Three cross members lie under a roller trolley that carries panel stacks of up to 1,000 kg. One drawing should serve all three.

Places are along the member from the trolley's middle line, minus towards the worker. The member's top is 275 mm above the floor.

- Legs of 30 mm square tube stand on it at −480 and +480.
- Under the two outer members, castor legs of 40 mm square tube stand at −400 and +400. The middle member has none.
- A handle upright, 40 mm in diameter, stands at −615 on two of them.
- On one, an index bolt sits on top at −325. Its 12 mm pin drops right through to the floor track, and its flange takes M6 screws 25 mm to each side.
- Assume that one member may carry the whole stack.
- 180 a year.

Legs above and castors below are 80 mm apart, so the member works as a beam between them. S235 tube, 60 x 30 x 3 mm and laid flat, gives the legs and the handle a wide seat to be welded to. It is sawn to 1,155 mm, from −645 to +510, which just takes in the handle and the rear leg.

The pin passes through a 13.5 mm hole in both walls. Two 9 mm holes in the top wall take M6 rivet nuts, since 3 mm is too thin to tap. All three members are drilled alike, so they cannot be mixed up.

With the whole stack on one member, each leg brings 4.9 kN. The moment between the castors is 4,900 × 80 = 392 N m. At the pin hole about 3,550 mm³ of section modulus is left, so the stress is about 110 MPa against a yield stress of 235.

CAD program (build123d, mm):

```python
"""Skid. It lies along z with +y up; z = 0 is the trolley's middle line, and y = 0 the middle of the tube's height."""

from build123d import *

SKID = (60, 30, 3)
SKID_ENDS = (-645, 510)
INDEX_Y = -325
INDEX_SCREWS = (-25, 25)
CLEAR = {4: 4.5, 5: 5.5, 6: 6.6, 8: 9, 10: 11, 12: 13.5, 16: 17.5, 20: 22}
RIVET_NUT = (9, 14, 6)  # hole, length, plain part
RIGHT = (1, 0, 0)
BACK = (0, 1, 0)
UP = (0, 0, 1)
UNDER = (Align.CENTER, Align.CENTER, Align.MAX)


def on(point, z=UP, x=None):
    """The place at point whose z axis, and x axis if given, point those ways."""
    return Plane(origin=point, x_dir=x or (BACK if abs(z[0]) > 0.9 else RIGHT), z_dir=z).location


def box_section(wide, high, wall):
    """Cold-formed hollow section, its corners two walls round."""
    with BuildSketch() as shape:
        RectangleRounded(wide, high, 2 * wall)
        RectangleRounded(wide - 2 * wall, high - 2 * wall, wall, mode=Mode.SUBTRACT)
    return shape.sketch


def pad(sketch, start, end, mode=Mode.ADD):
    """Extrudes a sketch along z from start to end."""
    extrude(Pos(0, 0, start) * sketch, end - start, dir=UP, mode=mode)


def holes(d, points, face=UP, depth=None):
    """Holes from points on a face that looks that way, right through unless a depth is given."""
    with Locations(*[on(point, face) for point in points]):
        if depth:
            Cylinder(d / 2, depth, align=UNDER, mode=Mode.SUBTRACT)
        else:
            Hole(d / 2)


with BuildPart() as skid:
    pad(box_section(*SKID), *SKID_ENDS)
    holes(CLEAR[12], [(0, 0, INDEX_Y)], BACK)
    holes(RIVET_NUT[0], [(0, SKID[1] / 2, INDEX_Y + z) for z in INDEX_SCREWS], BACK, SKID[2])

result = skid.part
```
